- Gives a fitting (gauge, fill valve or safety valve) a threaded, airtight seat in the dished steel head of an air tank.
- The head is 2.5 mm thick. At each place it has a flat 24.8 mm across with a 19.3 mm hole through its middle. Datum: the outer face of that flat.
- The fittings have G1/4 male threads 10 mm long and are tightened with a wrench. Their shoulders must stand at least 5 mm above the datum, clear of the joint with the head.
- Inside the tank there is room for 10 mm below the datum.
- Pressure is 10 bar, 15 bar at test, so about 140 N pushes on a fitting at 10 bar.
- Three per tool, 12,000 a year.

At 12,000 a year a cold-formed blank wastes far less steel than turning from bar. I use cold-heading steel C10C, which also welds well.

A 19 mm spigot drops in the 19.3 mm hole and centres the boss. A 24.5 mm skirt, 2 mm thick, sits on the flat and is welded round. Above it a hexagon of 21 mm across flats lets a second wrench hold the boss, so that tightening a fitting doesn't twist the thin head. Its corners reach 24.2 mm and stay within the skirt.

The outer face is 6.5 mm above the flat, and the spigot ends 6.5 mm below it. That makes 13 mm of thread for a 10 mm stud, with 2.9 mm of wall round it in the spigot. The thread is tapped after welding, because the heat would distort a finished one.

CAD program (CadQuery, mm):

```python
"""Boss. A weld boss, tapped G1/4; its outer face is z = 0, and its skirt sits on the head's land."""

import cadquery as cq
from math import cos, radians, tan

G14 = 13.16
BOSS_AF, BOSS_HEX, BOSS_SKIRT_D, BOSS_SEAT = 21, 4.5, 24.5, 6.5
BOSS_D, BOSS_L = 19, 13


def turned(*points):
    """A solid of revolution about z through (radius, z) points."""
    return cq.Workplane("XZ").polyline(points).close().revolve(360, (0, 0), (0, 1))


def hexagon(af, low, high):
    """A hexagon about z whose corners are chamfered at 30 degrees on top."""
    edge = af / 2 - 0.2
    return (
        cq.Workplane("XY")
        .workplane(offset=low)
        .polygon(6, af / cos(radians(30)))
        .extrude(high - low)
        .intersect(turned((0, low), (af * 0.6, low), (af * 0.6, high - (af * 0.6 - edge) * tan(radians(30))), (edge, high), (0, high)))
    )


boss = (
    turned((0, -BOSS_HEX), (BOSS_SKIRT_D / 2, -BOSS_HEX), (BOSS_SKIRT_D / 2, -BOSS_SEAT), (BOSS_D / 2, -BOSS_SEAT), (BOSS_D / 2, 1 - BOSS_L), (BOSS_D / 2 - 1, -BOSS_L), (0, -BOSS_L))
    .union(hexagon(BOSS_AF, -BOSS_HEX, 0))
    .cut(cq.Workplane("XY").circle(G14 / 2).extrude(-BOSS_L))
)

result = boss
```
